A small two-speed gearbox in an artificial hand runs in grease between two end plates 15 mm apart, and its sides have to be closed. Take the large wheel's axis as origin. That wheel is 34.5 mm across its teeth; a second gear, 25.5 mm across, turns at (21, 0). Four posts, 5 mm thick, join the plates at (11.5, ±16.5) and (22, ±15.6), and they alone must set the plates' distance. A bundle of five 0.8 mm wires runs lengthwise past the box at (16.75, 15.2) and is laid in from outside. The hand's soft skin leaves 54.5 mm of width and 42 mm of height. No load but handling; 20 pieces a year.

The job is to keep grease in and wires out, with almost no room to spare and no load. A printed resin wall, 1 mm thick, can follow the gears and posts exactly; it is printed standing on its edge.

The outline runs like a belt round the large wheel, the posts and the second gear. Gears keep 0.5 mm to the wall and posts 0.2 mm, so the posts locate the guard without screws. That makes it 54 x 40.4 mm outside.

For the wires the wall dips inward and forms an open channel 3 mm wide between two of the posts. The bundle is about 2.2 mm thick and drops in from outside, so the wall stands between wires and grease.

The guard is 14.8 mm long. With the plates 15 mm apart, it cannot hold them off the posts' shoulders. The 0.2 mm slit that this leaves is no seal: a stiff grease (NLGI 2) stays behind it, but a little oil may creep out, also to the wires.

CAD program (OpenSCAD, mm):

```openscad
// Gear guard. It closes the gearbox between the plates and keeps the grease in; the posts locate it.
// The large wheel's axis stands at x = -8, y = 0.

$fn = 192;

LEAD_WAY = [8.75, 15.2];
LEAD_WAY_D = 3;
WORM_Y = -8;
MODULE = 0.5;
FAST_TEETH = [49, 35];  // pinion, wheel
SLOW_TEETH = [17, 67];
MOTOR_Y = WORM_Y + MODULE * (FAST_TEETH[0] + FAST_TEETH[1]) / 2;
BOX_GAP = 15;
POSTS = [[3.5, -16.5], [14, -15.6], [14, 15.6], [3.5, 16.5]];
POST_D = 5;
GUARD_T = 1;
GUARD_GAP = 0.5;
GUARD_PLAY = 0.2;


// The open channel along the top of the gearbox, in which the wrist wires lie.
module lead_notch(wall = 0) {
    hull()
        for (y = [0, 10])
            translate(LEAD_WAY + [0, y])
                circle(d = LEAD_WAY_D + 2 * wall);
}

// Room for a gear, with the guard round it, less wall.
module gear_outline(y, teeth, wall) {
    translate([y, 0])
        circle(r = MODULE * (teeth / 2 + 1) + GUARD_GAP + GUARD_T - wall);
}

// The gearbox's outline round the slow wheel, the posts and the fast pinion, less wall.
module box_outline(wall = 0) {
    difference() {
        hull() {
            gear_outline(WORM_Y, SLOW_TEETH[1], wall);
            gear_outline(MOTOR_Y, FAST_TEETH[0], wall);
            for (p = POSTS)
                translate(p)
                    circle(r = POST_D / 2 + GUARD_PLAY + GUARD_T - wall);
        }
        lead_notch(wall);
    }
}

linear_extrude(height = BOX_GAP - GUARD_PLAY)
    difference() {
        box_outline();
        box_outline(GUARD_T);
    }
```
